Two parallel shafts guide the moving plate of an air cylinder, and this is one of them. With its free end as zero, the other end rests on the plate's seat floor at 125 mm, in a seat 25 mm wide and 3 mm deep, where an M10 screw reaches 21.5 mm into it.

The shaft slides 50 mm at up to 500 mm/s in two PTFE-lined bushes of 25 mm bore and 30 mm length. Fully out, they lie at 2–32 and 35–65 mm; fully in, at 52–82 and 85–115 mm. A rubber wiper rides just ahead of them. The tooling puts up to 187 N sideways on this shaft, at 135 mm. Running play should be about 0.04 mm. There is dust, and no oiling. The shafts enter the bushes free end first. Build 3,000 a year.

Fully out, the load stands 85 mm beyond the middle of the front bush. That is 15.9 N m, or about 10 MPa in a 25 mm shaft, and the free length bends by only about 0.01 mm. Strength isn't the issue, so plain C45 will do.

The surface matters more. PTFE bushes want a hard, smooth partner that doesn't rust, so the shaft is ground centreless to 24.92 mm and given 0.02 mm of hard chrome. It finishes at 24.96 mm, which leaves the 0.04 mm of play. One diameter over the whole 125 mm suits that grinding.

The free end has a slender lead-in, 1.5 mm long at 30°, to enter the wiper and bushes without scraping them. It ends before the rear bush begins at full stroke, so that bush stays filled. The plate end is tapped M10, 24 mm deep, with a 0.5 mm chamfer for the seat.

The model, in CadQuery:

```python
"""Guide shaft. The free end is z = 0."""

import math
import cadquery as cq

LEAD_ANGLE = 30  # lead-ins that a seal passes
LEAD_SLOPE = math.tan(math.radians(LEAD_ANGLE))
DRILL_POINT = 140
EDGE = 0.5  # broken edge at the plate end
SMALL_EDGE = 0.3  # mouth of the tapped hole
M10 = 10
M10_DRILL = 8.5
SHAFT_D = 24.92  # 25 f7 with its 0.02 of hard chrome
SHAFT_L = 125
SHAFT_LEAD = 1.5
END_THREAD = 24
END_DRILL_DEPTH = 28.5


def point_length(d):
    """Length of a drill's point."""
    return d / 2 / math.tan(math.radians(DRILL_POINT / 2))


def turned(*points):
    """A solid through (diameter, height) points, revolved about Z."""
    return (
        cq.Workplane("XZ")
        .polyline([(d / 2, z) for d, z in points])
        .close()
        .revolve(360, (0, 0), (0, 1))
    )


def drilling(d, depth):
    """A drilled hole from z = 0 down, with its point."""
    return turned((0, 0), (d, 0), (d, -depth), (0, -depth - point_length(d)))


def finished_hole(d, depth, drill_d, drill_depth, mouth=SMALL_EDGE):
    """A tapped or reamed hole from z = 0 down: countersink, finished length, pilot drilling."""
    hole = turned((0, 0), (d + 2 * mouth, 0), (d, -mouth), (d, -depth), (0, -depth))
    return hole.union(drilling(drill_d, drill_depth))


shaft = turned(
    (0, 0),
    (SHAFT_D - 2 * SHAFT_LEAD * LEAD_SLOPE, 0),
    (SHAFT_D, SHAFT_LEAD),
    (SHAFT_D, SHAFT_L - EDGE),
    (SHAFT_D - 2 * EDGE, SHAFT_L),
    (0, SHAFT_L),
)

result = shaft.cut(
    finished_hole(M10, END_THREAD, M10_DRILL, END_DRILL_DEPTH).translate((0, 0, SHAFT_L))
)
```
